A pair of these side plates, 40 mm apart, tilts the head that holds a 400 kg pane. From the tilt axis, a 44.45 mm boss, the cylinder's 25 mm pin is 195 mm away at 61° below forward. Two horizontal ears, which carry the head, are welded on at 85 mm above and 35 mm below the axis, from 112 mm forward, and an upright web closes the front at 200 mm. Two ribs, welded in between the plates from the ears back over and under the boss, close the yoke into a box against twist. The cylinder pushes on the pair with 36 kN at its rated pressure, and with up to 43 kN at its relief valve's 220 bar; a pane swung aside adds 1,900 N m of twist. An angle sensor with two M4 screws, 40 mm apart, sits on one plate. 300 plates a year.

One flat plate can link boss, cylinder pin and ears without a joint in the load path. I laser-cut it from 7.94 mm S355. Each plate takes up to 21.5 kN at the pin, and with the hole's lead-ins deducted that is 21,500 / (25 x 6.9) = 125 MPa.

The outline follows the loads: a 40 mm radius round the boss, 30 mm round the pin, and a straight-edged block 120 mm high at the front, whose edges carry the ears. A 12 mm hollow behind the lower ear keeps a sharp notch out of the corner where the lever begins. Deep plates also give the welded head long seams against the swung pane's twist.

The boss hole is 44.8 mm for an easy fit before welding. The pin hole is reamed in line afterwards. Two tapped M4 holes for the sensor are made in both plates, so left and right are the same piece.

CAD program (CadQuery, mm):

```python
"""Yoke plate."""

import math
import cadquery as cq

T8 = 7.94
LEAD_IN = 0.5  # chamfer at the mouth of a bore
TILT_LEVER = 195
TILT_LEVER_ANGLE = -61
HEAD_SWITCH = (160, 25)
ANGLE_FEET = 40
TILT_EYE = 25
HEAD_AXIS = 25
YOKE_HALF = 60
EAR_REAR = 112
YOKE_FRONT = 200
SIDES = (-1, 1)


def sin(a):
    return math.sin(math.radians(a))


def cos(a):
    return math.cos(math.radians(a))


def polar(r, a):
    return r * cos(a), r * sin(a)


def belt(*circles):
    """An outline that runs anticlockwise round circles (x, y, radius); radius 0 is a corner, a negative one a hollow."""
    normals = []
    for a, b in zip(circles, circles[1:] + circles[:1]):
        normals.append(math.degrees(math.atan2(b[1] - a[1], b[0] - a[0]) - math.acos((a[2] - b[2]) / math.dist(a[:2], b[:2]))))
    outline = cq.Workplane("XY")
    for k, (x, y, r) in enumerate(circles):
        turn = (normals[k] - normals[k - 1]) % 360 - (360 if r < 0 else 0)
        a, middle, b = ((x + r * cos(normals[k - 1] + turn * f), y + r * sin(normals[k - 1] + turn * f)) for f in (0, 0.5, 1))
        outline = outline.lineTo(*a) if k else outline.moveTo(*a)
        if r:
            outline = outline.threePointArc(middle, b)
    return outline.close()


LEVER_END = polar(TILT_LEVER, TILT_LEVER_ANGLE)

top, bottom = HEAD_AXIS + YOKE_HALF, HEAD_AXIS - YOKE_HALF
plate = (
    belt((0, 0, 40), (*LEVER_END, 30), (EAR_REAR - 6, bottom - 12, -12), (YOKE_FRONT, bottom, 0), (YOKE_FRONT, top, 0), (EAR_REAR - 4, top - 30, 30))
    .extrude(T8)
    .faces(">Z")
    .workplane(origin=(0, 0, 0))
    .pushPoints([(0, 0)])
    .hole(44.8)
    .pushPoints([LEVER_END])
    .hole(TILT_EYE)
    .pushPoints([(HEAD_SWITCH[0], HEAD_SWITCH[1] + s * ANGLE_FEET / 2) for s in SIDES])
    .hole(4)
)

# lead-in at both mouths of the tilt eye
plate = plate.edges("%CIRCLE").filter(lambda e: abs(e.radius() - TILT_EYE / 2) < 1e-3).chamfer(LEAD_IN)

result = plate
```
